This piece joins a motor's magnet ring to its shaft, in oil. Stations in mm run along the shaft from the ring's first end.
- Magnet ring: bore 56, length 94, outside 73, 1.2 kg. It has its own steel back, so no flux need pass further in. It slides on from station 0 and needs a stop at 94.
- Shaft: 25 across, with a shoulder at 70 and a circlip whose face is at 24. The drum is held between these.
- Key: 8 wide, 40 long with round ends, centred at 47, standing 3 proud.
- Torque: 40 N·m peak, both ways, at 1,400 rpm.
- Fixed parts lie before station -2 and beyond 104.
- Oil must pass from end to end.
- 300 a year.

The magnets bring their own steel, so the drum can be aluminium. I turn it from 6061 with a thin rim and one thick web.

The web fills the 46 mm between circlip and shoulder. At 40 N·m the key pushes with 40 / 0.0125 = 3,200 N on 32 × 2.7 mm of keyway, or 37 MPa, which 6061 bears easily. The keyway is broached straight through.

The rim is 3 mm thick and 55.95 mm across, which leaves a film for retaining compound in the ring. The bond sees only 1,430 N over 16,500 mm², under 0.1 MPa. A collar 64 mm across and 3 mm long stops the ring at station 94, and stays inside the magnets' 73 mm.

Six 6 mm holes through the web, set clear of the keyway, let oil flow past it.

The part in CadQuery (millimetres):

```python
"""Rotor drum. Carries the magnet ring; z = 0 at station 0, the ring's first end, and the keyway faces +x. The _X values run 24 higher than the brief's stations."""

import cadquery as cq

STATOR_X = 26
STACK_L = 90
ROTOR_BORE = 56
ROTOR_OVERHANG = 2
ROTOR_X, ROTOR_L = STATOR_X - ROTOR_OVERHANG, STACK_L + 2 * ROTOR_OVERHANG
WEB_X, WEB_L, DRUM_WALL, DRUM_COLLAR_D, DRUM_COLLAR_L = 48, 46, 3, 64, 3
OIL_WAYS, OIL_WAY_D, OIL_WAY_R = 6, 6, 21
FRONT_BEARING = (25, 47, 12)
ROTOR_KEY = (8, 7, 40, 4, 3.3)
FIT = 0.05
EDGE = 0.5


seat, hollow, bore, end = ROTOR_BORE - FIT, ROTOR_BORE - 2 * DRUM_WALL, FRONT_BEARING[0], ROTOR_X + ROTOR_L
drum = (
    cq.Workplane("XY")
    .circle(seat / 2)
    .extrude(ROTOR_L)
    .faces("<Z")
    .edges()
    .chamfer(EDGE)
    .faces(">Z")
    .workplane()
    .circle(DRUM_COLLAR_D / 2)
    .extrude(DRUM_COLLAR_L)
)
drum = (
    drum.faces("<Z")
    .workplane()
    .hole(hollow, WEB_X - ROTOR_X)
    .faces(">Z")
    .workplane()
    .hole(hollow, end + DRUM_COLLAR_L - (WEB_X + WEB_L))
    .faces(">Z")
    .workplane()
    .hole(bore)
    .edges(cq.selectors.RadiusNthSelector(0))
    .chamfer(EDGE)
)
drum = (
    drum.faces(">Z")
    .workplane()
    .polarArray(OIL_WAY_R, 180 / OIL_WAYS, 360, OIL_WAYS)
    .hole(OIL_WAY_D)
)
keyway = cq.Workplane("XY").box(bore / 2 + ROTOR_KEY[4], ROTOR_KEY[0], ROTOR_L, centered=(False, True, False))

result = drum.cut(keyway)
```
